Where a robot's turning neck enters its fixed torso there is an open gap, which a two-part collar must cover; this is the rear half. Heights count from the torso's top edge. The torso's outside is an oval, 56 x 53 mm in half width and half depth at the edge, spreading to 72 x 62 mm at 14 mm below it. The neck is a round sleeve, 80 mm in diameter, that starts 6 mm above the edge and turns 45° each way. The front half meets this one on the plane through the neck's axis, with a 0.6 mm seam. There it is 136 mm wide and ends 25 mm above the edge. The torso is split on that plane too: each half draws in by 3° a side away from it, and the rear half comes off for service with this part bonded to it. Fingers must not get in. The part is in full view, indoors. 150 a year.

The collar has to sit on a sloping, curved shoulder and stop just short of a moving neck. Its underside copies the torso's outside with 0.1 mm for adhesive, so it finds its own place and needs no screws. It runs out thin where it meets the slope.

The bore is 83 mm, which leaves 1.5 mm round the 80 mm sleeve: free to turn, but too narrow for a finger. The collar rises 25 mm above the torso's edge and the sleeve starts at 6 mm, so they overlap by 19 mm. The hollow for the torso runs on to 16 mm above the edge, so only the top 9 mm of that is the close bore. The gap runs straight down: no finger gets in, but a 1.5 mm slit of view into the body remains.

Outside, the wall stands upright, then rounds over to the top, matching the front half at the seam. The rear half is cut back 0.3 mm from the middle plane for its share of the seam. I choose laser-sintered PA12, filled and painted like the shells; a mould for 150 a year would not be worth keeping.

The part in CadQuery (millimetres):

```python
"""Rear collar. Heights here count from the floor: the torso's top edge is at z = 1126. The back is +y."""

import math
import cadquery as cq

BODY_ROWS = ((27, 208, 201, 0, 2.6), (38, 223, 216, 0, 2.6), (51, 231, 224, 0, 2.6), (74, 235, 227, 0, 2.6), (115, 235, 227, 0, 2.6),
             (185, 231, 222, 0, 2.6), (280, 222, 211, 0, 2.6), (400, 205, 191, 0, 2.6), (515, 185, 165, 0, 2.6), (580, 169, 146, 0, 2.6),
             (640, 151, 124, 0, 2.6), (690, 134, 104, 0, 2.6), (735, 123, 92, 0, 2.6), (790, 120, 88, 0, 2.7), (900, 123, 89, 0, 3),
             (990, 127, 90, 0, 3), (1040, 126, 88, 0, 3), (1072, 118, 83, 0, 2.8), (1096, 97, 73, 0, 2.5), (1112, 72, 62, 0, 2.2),
             (1126, 56, 53, 0, 2), (1142, 50, 49, 0, 2))
DRAFT = 3  # of the formed halves, which meet in a seam at each side
SEAM, GLUE = 0.3, 0.1  # half the gap of a seam; bond line
COLLAR_ROWS = ((1112, 68, 62, 0, 2.2), (1134, 68, 61, 0, 2.2), (1145, 66, 58, 0, 2.2), (1150, 58, 52, 0, 2.1), (1151, 46, 45, 0, 2))
NECK_D = 80


def blended(rows):
    """A smooth run through rows, by the distance along them, that never overshoots them; and its length."""
    run = [0]
    for a, b in zip(rows, rows[1:]):
        run.append(run[-1] + math.dist(a[:3], b[:3]))
    rates = [[(v - u) / (t - s) for u, v in zip(a, b)] for a, b, s, t in zip(rows, rows[1:], run, run[1:])]
    slopes = [rates[0], *([2 * p * q / (p + q) if p * q > 0 else 0 for p, q in zip(a, b)] for a, b in zip(rates, rates[1:])), rates[-1]]

    def row(distance):
        k = min(max(sum(start <= distance for start in run) - 1, 0), len(rows) - 2)
        h = run[k + 1] - run[k]
        t = (distance - run[k]) / h
        return [(1 + 2 * t) * (1 - t) ** 2 * a + t * (1 - t) ** 2 * h * p + t * t * (3 - 2 * t) * b + t * t * (t - 1) * h * q
                for a, b, p, q in zip(rows[k], rows[k + 1], slopes[k], slopes[k + 1])]
    return row, run[-1]


def spot(row, angle, draft=0):
    """The point of a row's outline at that angle."""
    height, a, b, middle, n = row
    c, s = math.cos(angle), math.sin(angle)
    r = (abs(c) ** n + abs(s) ** n) ** (-1 / n)
    return cq.Vector(r * c * (a + b * r * s * math.tan(math.radians(draft))), middle + b * r * s, height)


ALL_ROUND = [math.radians(270 + 11.25 * k) for k in range(32)]
HALF_ROUND = [math.radians(172 + 7 * k) for k in range(29)]


def ring_through(points):
    return cq.Wire.assembleEdges([cq.Edge.makeSpline(points, periodic=True, parameters=list(range(len(points) + 1)))])


def half_ring_through(points):
    return cq.Wire.assembleEdges([cq.Edge.makeSpline(points, parameters=list(range(len(points)))),
                                  cq.Edge.makeLine(points[-1], points[0])])


def hull(rows, inset=0.0, half=False, span=(-9999, 9999), step=10):
    """The solid lofted through rows, inset from their skin. half: only the -y half, which has draft and reaches a little past the seam."""
    (row, length), draft, wires = blended(rows), DRAFT if half else 0, []
    inside = [s for s in (length * k / 1200 for k in range(1201)) if span[0] <= row(s)[0] <= span[1]]
    count = max(round((inside[-1] - inside[0]) / step), 5)
    for k in range(count + 1):
        s, points = inside[0] + (inside[-1] - inside[0]) * k / count, []
        for t in HALF_ROUND if half else ALL_ROUND:
            along = spot(row(s + 1), t, draft) - spot(row(s - 1), t, draft)
            around = spot(row(s), t + 0.01, draft) - spot(row(s), t - 0.01, draft)
            points.append(spot(row(s), t, draft) - around.cross(along).normalized() * inset)
        if k in (0, count):
            level = sum(q.z for q in points) / len(points)
            points = [cq.Vector(p.x, p.y, level) for p in points]
        wires.append(half_ring_through(points) if half else ring_through(points))
    return cq.Workplane(obj=cq.Solid.makeLoft(wires))


def body(inset, z0, z1):
    """The room within the body's skin, from a little under z0 to a little over z1: its rear half."""
    return hull(BODY_ROWS, inset, True, (z0 - 12, z1 + 12)).rotate((0, 0, 0), (0, 0, 1), 180)


front = cq.Workplane(origin=(-80, -80, 1100)).box(160, 80 + SEAM, 60, centered=False)
neck = cq.Workplane(origin=(0, 0, 1100)).circle((NECK_D + 3) / 2).extrude(60)

collar = (
    hull(COLLAR_ROWS, step=5)
    .cut(front)
    .cut(body(-GLUE, 1095, 1140))
    .cut(neck)
)

result = collar
```
